Design the piece that holds a propeller guard's rim out from the fixed neck of a drone's motor housing; production is 180 a year. The datum is the rotor's axis at the neck's 14 mm shoulder, with +x outboard. Above the shoulder the neck is 12 mm across with two flats 10.5 mm apart, facing ±y. It is 7.5 mm high, threaded from 3 mm up, and takes a nut 3 mm high. The rim stands on three 7 mm round knees at 114 mm radius, at −60, 0 and +60 degrees, each with an M2.5 screw from below. Blades sweep overhead to 101.5 mm radius, about 10 mm above the shoulder near the hub and 14 mm at their tips. A push of 20 N, up or down at the rim, must not bring the piece into the blades.

The nut needs 3 mm of its own on a 7.5 mm neck whose thread starts at 3 mm. That puts the thickness between 3 and 4.5 mm, and I use 4 mm. This leaves 10 mm to the blade tips.

Three straight spokes run from a 17 mm hub to the knees, tapering with the bending moment from 5.8 mm wide at the hub to 3 mm. With all 20 N on one spoke the root carries 20 × 105.5 × 6 / (5.8 × 4²) = 136 MPa. Aluminium 7075-T6 yields near 480 MPa. The rim moves about 4 mm; nylon spokes of this size would move some forty times as far.

The shape is flat, so it is laser-cut from sheet. The seat is then milled to 0.06 mm of play across the flats, which stop the guard turning, and the three 2.8 mm eyes are drilled. A 0.3 mm chamfer underneath leads the hub onto the neck.

CAD program (build123d, mm):

```python
"""Guard spider. Three spokes under the blades; the two flats in its hub keep it from turning on the neck."""

import math
from build123d import *

M25_CLEAR = 2.8
SEAT_D = 12
SEAT_AF = 10.5
EDGE = 0.3  # lead-in on the seat
GUARD_HUB_D, GUARD_PLAY, FLAT_PLAY, FLAT_CORNER = 17, 0.2, 0.06, 1.6  # play across the seat and across its flats
RIM_R = 114
SPOKE_ANGLES, SPOKE_ROOT, SPOKE_TIP, SPOKE_T = (-60, 0, 60), 6, 3, 4  # flat spokes that widen toward the hub
KNEE_D = 7


def polar(r, angle):
    return r * math.cos(math.radians(angle)), r * math.sin(math.radians(angle))


KNEES = [polar(RIM_R, angle) for angle in SPOKE_ANGLES]

with BuildPart() as spider:
    with BuildSketch() as plan:
        with Locations(*[Rot(0, 0, angle) for angle in SPOKE_ANGLES]):
            Polygon((0, -SPOKE_ROOT / 2), (RIM_R, -SPOKE_TIP / 2), (RIM_R, SPOKE_TIP / 2), (0, SPOKE_ROOT / 2), align=None)
        Circle(GUARD_HUB_D / 2)
        with Locations(*KNEES):
            Circle(KNEE_D / 2)
        corners = [v for v in plan.vertices() if v.X > 0 and abs(v.Y) > EDGE]
        fillet([v for v in corners if math.hypot(v.X, v.Y) < RIM_R - KNEE_D / 4], SPOKE_T / 2)
    extrude(amount=SPOKE_T)
    with BuildSketch() as seat:
        Circle((SEAT_D + GUARD_PLAY) / 2)
        Rectangle(GUARD_HUB_D, SEAT_AF + FLAT_PLAY, mode=Mode.INTERSECT)
        fillet([v for v in seat.vertices() if abs(v.Y) > EDGE], FLAT_CORNER)
    extrude(amount=SPOKE_T, mode=Mode.SUBTRACT)
    chamfer(spider.faces().sort_by(Axis.Z)[0].inner_wires()[0].edges(), EDGE)
    with Locations(*KNEES):
        Hole(M25_CLEAR / 2)

result = spider.part
```
